- Closes one side of a coffee counter's steel frame, which is 1,150 mm long. Heights are from the floor.
- It is screwed to two legs of 40 mm tube, whose middles lie 555 mm either side of the centre. Each has pilot holes for 4.2 mm tapping screws at 175 and 610 mm.
- A fixed wooden apron hangs outside it, with its lower edge at 640 mm. It must hide the panel's top edge.
- The panel carries 31 glued oak slats, 18 wide, 20 thick and 605 long, flush with its lower edge. They stand 38.4 mm apart from middle to middle, with one on the panel's upright middle line, so the outer two reach 10 mm past its ends.
- One person takes it off for service without touching the apron.
- It gets knocks from shoes and wet mops.
- 100 a year, from a joinery.

Getting the panel out from behind a fixed apron decides its height. It runs from 55 to 680 mm, so its top is hidden by 40 mm. With the screws out it drops by a little more than those 40 mm, still clear of the floor, and tips out. All four screws lie below the apron and in the gaps between slats, where a driver reaches them.

The length is the frame's full 1,150 mm, which covers both legs.

I choose 12 mm plywood. It stays flat with slats glued to one face, where solid wood would move across its grain. Wet mops reach it, so the plywood must be bonded with waterproof glue, and its edges and holes varnished. The panel weighs about 5 kg and the slats nearly as much, so one person can lift it.

It is a plain rectangle, routed to size, with four 4.5 mm holes that let the tapping screws through. As the holes are symmetrical about the upright middle line, the same panel fits both sides of the counter.

The model, in CadQuery:

```python
"""Side panel, lying on its inner face: x runs along the counter's side and y upward, from the panel's middle, which is 367.5 above the floor."""

import cadquery as cq

PANEL = 12
TUBE = 40
FRAME_Y = 555
SKIRT_Z, PANEL_TOP, PANEL_SCREW_Z = 55, 680, (175, 610)  # all four screws lie below the apron, so that a panel drops and comes off for service

PANEL_Y = FRAME_Y + TUBE / 2
PANEL_H, PANEL_Z = PANEL_TOP - SKIRT_Z, (PANEL_TOP + SKIRT_Z) / 2


def panel_screws(x):
    return [(k * x, z - PANEL_Z) for k in (-1, 1) for z in PANEL_SCREW_Z]


length = 2 * PANEL_Y
width = PANEL_H
thick = PANEL

result = (
    cq.Workplane("XY")
    .rect(length, width)
    .extrude(thick)
    .faces(">Z")
    .workplane(origin=(0, 0, thick))
    .pushPoints(panel_screws(FRAME_Y))
    .hole(4.5)
)
```
